One side of a cylinder's linkage chamber is left open for machining and has to be closed against weld spatter and dust. From the centre of the screw pattern, the opening runs from 16.5 mm behind to 27.5 mm in front, and 17 mm up and down. The side face around it is flat and 50 mm high.

Four M4 threads are ready on a pattern 50 mm long and 40 mm high, the upper pair in the body's removable cover. The plate carries no load, but nothing should catch on its outer face. We need 600 a year.

A flat cover with four holes is a laser job. I choose S235 because it stands up to spatter, blackened against rust.

At 62 x 49 mm the plate overlaps the opening by 3.5 mm at the front, where the opening comes nearest its edge, and by 7.5 mm above and below. It stays 0.5 mm inside the body's upper and lower edges.

To keep the outside smooth the screws are countersunk. A sink 8.2 mm across, down to a 4.5 mm hole, is 1.85 mm deep, so 3 mm plate leaves just over 1 mm of straight hole beneath it. The outer edges are chamfered 0.4 mm. The upper screws enter the cover, so this plate has to come off before the cover does.

The part in build123d (millimetres):

```python
"""Blanking plate. Its outer face is up."""

from build123d import *

PLATE_L = 62
PLATE_H = 49
PLATE_T = 3
PLATE_R = 0.6
PLATE_EDGE = 0.4
PLATE_PITCH_X, PLATE_PITCH_Z = 50, 40
PLATE_CLEAR_D, PLATE_SINK_D = 4.5, 8.2

with BuildPart() as plate:
    with BuildSketch():
        RectangleRounded(PLATE_L, PLATE_H, PLATE_R)
    extrude(amount=PLATE_T)
    chamfer(plate.edges().group_by(Axis.Z)[-1], PLATE_EDGE)
    with Locations((0, 0, PLATE_T)):
        with GridLocations(PLATE_PITCH_X, PLATE_PITCH_Z, 2, 2):
            CounterSinkHole(PLATE_CLEAR_D / 2, PLATE_SINK_D / 2, counter_sink_angle=90)

result = plate.part
```
